Tongs that lift a 3.4 kg crucible of molten metal need a soft, insulating hold for the hand on each of their two steel tangs, which makes 6,000 a year. Measured from the end nearer the crucible, which is 242 mm from the crucible's centre, the tang runs 90 mm into the part, is 8.5 mm thick and tapers from 9.9 to 8.4 mm in width, with 0.6 mm beads on both edges at 28 and 58 mm. The plane midway between the two tangs is 10.8 mm from the tang's centre line at that end and diverges from it by 9°; the hand must not slide towards the crucible, and the tongs must still close.

The hand needs a soft cover that stays on a plain steel tang and stops it sliding forward. TPE stretches over the beads and closes behind them, so no screw or glue is needed.

- **Pocket:** 9 × 8.5 mm at its mouth, it is about 0.9 mm narrower than the tang and grips it. It is 92 mm deep, 2 mm more than the tang needs, and its 0.55° taper lets the core draw out.
- **Stop:** at the front, a flange stands about 6 mm proud on the outer side only. The inner side reaches 9 mm from the tang's centre line and stays about 1.9 mm short of the middle plane. A flange on that side too would meet the other grip before the tongs closed.
- **Body:** 98 mm long, it tapers from 17.5 × 16.5 mm behind the flange to 14.5 × 13.5 mm near the end. This follows the pocket, keeps the flat walls there between about 3.4 and 4.4 mm, and helps the part leave the mould lengthwise.

How warm it gets during a pour is to be tested.

The part in build123d (millimetres):

```python
"""Grip."""

from build123d import *

TANG_L = 92
TANG_W = 10
TANG_T = 8.5
GRIP_L = 98
GRIP_TIGHT = 1


def grip_pocket():  # it stretches over the tang
    with BuildPart() as pocket:
        with BuildSketch():
            RectangleRounded(TANG_W - GRIP_TIGHT, TANG_T, 1)
        extrude(amount=TANG_L, taper=0.55)
    return pocket.part


with BuildPart() as grip:
    for z, out, wide, thick in ((0, 3, 24, 17.5), (4, 3.1, 23.6, 17.2), (12, 0, 17.5, 16.5), (GRIP_L - 4, 0, 14.5, 13.5), (GRIP_L, 0, 9, 8)):
        with BuildSketch(Plane.XY.offset(z)), Locations((-out, 0)):
            RectangleRounded(wide, thick, 0.4 * thick)
    loft(ruled=True)
    add(grip_pocket(), mode=Mode.SUBTRACT)

result = grip.part
```
